- Job: house the pivot bearings of a light trailing arm that follows the ground.
- Datum: the end that faces the trailing arm; z along the pivot.
- It passes through a 10 mm steel plate, from z 23 to 33, in a 40.3 mm hole, and is fixed there for good.
- A flanged bronze bush is pressed into each end: 26 mm outside, 14 mm deep, for a 20 mm shaft.
- The bushes' outer faces must be 70 mm apart over their 3 mm flanges.
- Load: about 150 N at the wheel, 660 mm to the side, shocks included: a tilting moment of 100 N m.
- It needs a grease nipple, M8 x 1 with 5.5 mm of thread. The gun's coupler needs 15 mm from the nipple's axis to the plate.
- Mud and dust.
- 4 a year.

The tilting moment decides this part. A body 64 mm long puts the middles of the bushes 53 mm apart, so each takes 100 / 0.053 = 1,900 N. On a bush 20 mm in bore and 17 mm long that is 6 MPa.

The outside is 40 mm, to enter the plate's hole, and the bore 26 mm. That leaves a 7 mm wall, enough for the nipple's 5.5 mm of thread. I turn it from S235 bar, because it has to be welded to the plate.

Welding pulls a bore out of round, so the 26 mm bore is finished afterwards, in one pass for both bushes. The nipple's hole is at z 48, 15 mm from the plate. It opens mainly into the space between the bushes, which holds the grease.

The model, in build123d:

```python
"""Feeler boss."""

import math
from functools import cache
from build123d import *

ARM_NOSE = 55
NIPPLE_D = 8
NIPPLE_CLEAR = 15  # from a nipple's axis to a plate that is welded beside it: room for the fillet and the gun's coupler
HEAD_PLATE_T = 10
FEELER_BOSS = (40, 64)
FEELER_BUSH = (26, 17, 34, 3)
FEELER_BOSS_X = 32
FEELER_NIPPLE_IN = ARM_NOSE + HEAD_PLATE_T + NIPPLE_CLEAR - FEELER_BOSS_X


def steps(start, *lengths):
    """(radius, z) corners of a stepped profile from start, through each (diameter, z where it ends)."""
    ends = [start, *(z for _, z in lengths)]
    return [p for (d, z), before in zip(lengths, ends) for p in ((d / 2, before), (d / 2, z))]


def half_section(outside, inside=None, edge=0.5):
    """The section of a turned piece, between two profiles that rise along z, with its square outer corners broken."""
    points = [*outside, *(inside or [(0, outside[0][1]), (0, outside[-1][1])])[::-1]]
    points = [Vector(p) for k, p in enumerate(points) if math.dist(p, points[k - 1]) > 1e-9]
    broken = []
    for k, p in enumerate(points):
        a, b = points[k - 1] - p, points[(k + 1) % len(points)] - p
        if edge and p.X > 0 and b.cross(a).Z > 0.9 * a.length * b.length and min(a.length, b.length) > 2.4 * edge:
            broken += [p + a.normalized() * edge, p + b.normalized() * edge]
        elif abs(b.cross(a).Z) > 1e-9:
            broken.append(p)
    return Plane.XZ * Face(Wire.make_polygon(broken))


def turned(outside, inside=None, edge=0.5):
    with BuildPart() as piece:
        revolve(half_section(outside, inside, edge), Axis.Z)
    return piece.part


def ring(outside, bore, length, start=0, edge=0.5):
    return turned(steps(start, (outside, start + length)), bore and steps(start, (bore, start + length)), edge)


def bore(d, start, end):
    """Takes a round hole out of the piece that is being built."""
    way = Vector(end) - Vector(start)
    add(Solid.make_cylinder(d / 2, way.length, Plane(start, z_dir=way)), mode=Mode.SUBTRACT)


def greased_boss(outside, bore_d, length, start, *nipples):
    """A boss for bushes, bored after welding, and tapped on +x for a grease nipple at each of these heights."""
    with BuildPart() as boss:
        add(ring(outside, bore_d, length, start, 1))
        for z in nipples:
            bore(NIPPLE_D, (0, 0, z), (outside, 0, z))
    return boss.part


@cache
def make_feeler_boss():
    return greased_boss(FEELER_BOSS[0], FEELER_BUSH[0], FEELER_BOSS[1], 0, FEELER_NIPPLE_IN)


result = make_feeler_boss()
```
